The guide robot's face is a glossy black visor with glowing eyes behind it. Zero is the head's centre; x is sideways, z up.

The head's white skin is 3 mm thick and round in plan, with outside radius 226 at z = −128, 255 at −72, 264 at −10, 254 at 62 and 230 at 134. Its window, seen from the front, passes about through (0, 124), (±63, 144), (±134, 163), (±198, 121), (±219, 12), (±162, −76) and (0, −110). The visor goes in from behind and should stand slightly proud. LED boards behind it, at x = ±88, z = 35, must shine through, yet be invisible when off. A camera looks out through a 12 mm hole in the skin at x = 0, z = 157, square to the surface.

It is wiped daily. One per robot, 12 robots a year.

Smoked acrylic looks black when the LEDs are off and lets them through when lit. I form it 3 mm thick; it needs no paint.

The face rises through the window and stands 1.5 mm proud of the skin, with a 0.7 mm gap round it for trimming scatter. Its side walls have 2° of draft for release, and the front edge is rounded by 4.5 mm.

Behind the skin the visor spreads into a flange that follows the head's inner surface with a 0.2 mm glue line. It reaches x = ±230 and from z = −123 to 176, at least 11 mm beyond the window's extremes, so the bond is hidden and the visor cannot be pushed out forward.

The window dips in the middle, so the camera's hole lies above it and the flange runs behind. A 16 mm hole there leaves 2 mm round the 12 mm hole in the skin, and the lens does not look through the visor.

The part in build123d (millimetres):

```python
"""Visor."""

from functools import cache
from math import radians, sqrt, tan
from build123d import *

WALL = 3
BOND = 0.2  # glue line
HEAD_PROFILE = [(40, -216), (80, -206), (125, -192), (179, -168), (226, -128), (255, -72), (264, -10), (254, 62), (230, 134), (198, 194), (163, 245), (129, 287), (97, 321)]  # radius, z
VISOR = [(0, 123), (30, 127), (63, 143), (98, 158), (134, 162), (169, 149), (197, 121), (212, 74), (218, 12), (215, -33), (197, -63), (162, -75), (119, -77), (77, -83), (38, -101), (0, -109)]
VISOR_PROUD = 1.5
VISOR_FLANGE = (230, -105, -123, 176)
VISOR_DRAFT, VISOR_EDGE_R = 2, 4.5
CAMERA_Z = 157
LENS_HOLE_D = 16


def inset_points(points, inset, steps=24, **spline):
    """Points on the curve that runs inset to the left of the spline through points."""
    curve = Edge.make_spline([Vector(*p) for p in points], **spline)
    spots = [(curve @ (k / steps), curve % (k / steps)) for k in range(steps + 1)]
    return [(p.X - inset * t.Y, p.Y + inset * t.X) for p, t in spots]


def on_head(angle, z):
    """The place on the head's skin at this height, angle degrees round from +x; its Z points out, its Y up."""
    curve = Edge.make_spline([Vector(*p) for p in HEAD_PROFILE])
    low, high = 0, 1
    for _ in range(30):
        mid = (low + high) / 2
        low, high = (mid, high) if (curve @ mid).Y < z else (low, mid)
    spot, way = curve @ low, curve % low
    return Rot(0, 0, angle) * Plane((spot.X, 0, z), x_dir=(0, 1, 0), z_dir=(way.Y, 0, -way.X)).location


CAMERA = on_head(-90, CAMERA_Z)


@cache
def egg_form(inset=0):
    """The head as a solid, round about Z; its surface lies inset inside the skin's outer face."""
    profile = inset_points(HEAD_PROFILE, inset)
    with BuildPart() as form:
        with BuildSketch(Plane.YZ):
            with BuildLine():
                Spline(profile)
                Polyline(profile[-1], (0, profile[-1][1]), (0, profile[0][1]), profile[0])
            make_face()
        revolve(axis=Axis.Z)
    return form.part


@cache
def visor_outline(grow=0, forward=0, draft=0):
    """The visor as seen from the front. With draft, the section of a wall that has that outline where it crosses the skin."""
    outline = VISOR + [(-x, z) for x, z in VISOR[-2:0:-1]]
    points = []
    for (x, z), (x1, z1) in zip(*(inset_points(outline, g, 60, periodic=True)[:-1] for g in (grow, grow + 1))):
        more = (sqrt(on_head(0, z).position.X ** 2 - x**2) - forward) * tan(radians(draft))
        points.append((x + more * (x1 - x), z + more * (z1 - z)))
    with BuildSketch(Plane.XZ.offset(forward)) as sketch:
        with BuildLine():
            Spline(points, periodic=True)
        make_face()
    return sketch.sketch


@cache
def visor_form(inset=0):
    """The visor's face rises through the window from a flange that lies behind the skin."""
    with BuildPart() as form:
        add(egg_form(inset - VISOR_PROUD))
        loft([visor_outline(-inset, forward, VISOR_DRAFT) for forward in (60, 280)], ruled=True, mode=Mode.INTERSECT)
        fillet(form.faces().sort_by(Axis.Y)[0].edges(), VISOR_EDGE_R - inset)
        add(egg_form(WALL + BOND + inset))
    return form.part


half, rear, low, high = VISOR_FLANGE
with BuildPart() as part:
    add(visor_form())
    add(visor_form(WALL), mode=Mode.SUBTRACT)
    with Locations((0, rear, low)):
        Box(2 * half, 300, high - low, align=(Align.CENTER, Align.MAX, Align.MIN), mode=Mode.INTERSECT)
    with Locations(CAMERA):
        Cylinder(LENS_HOLE_D / 2, 24, mode=Mode.SUBTRACT)

result = part.part
```
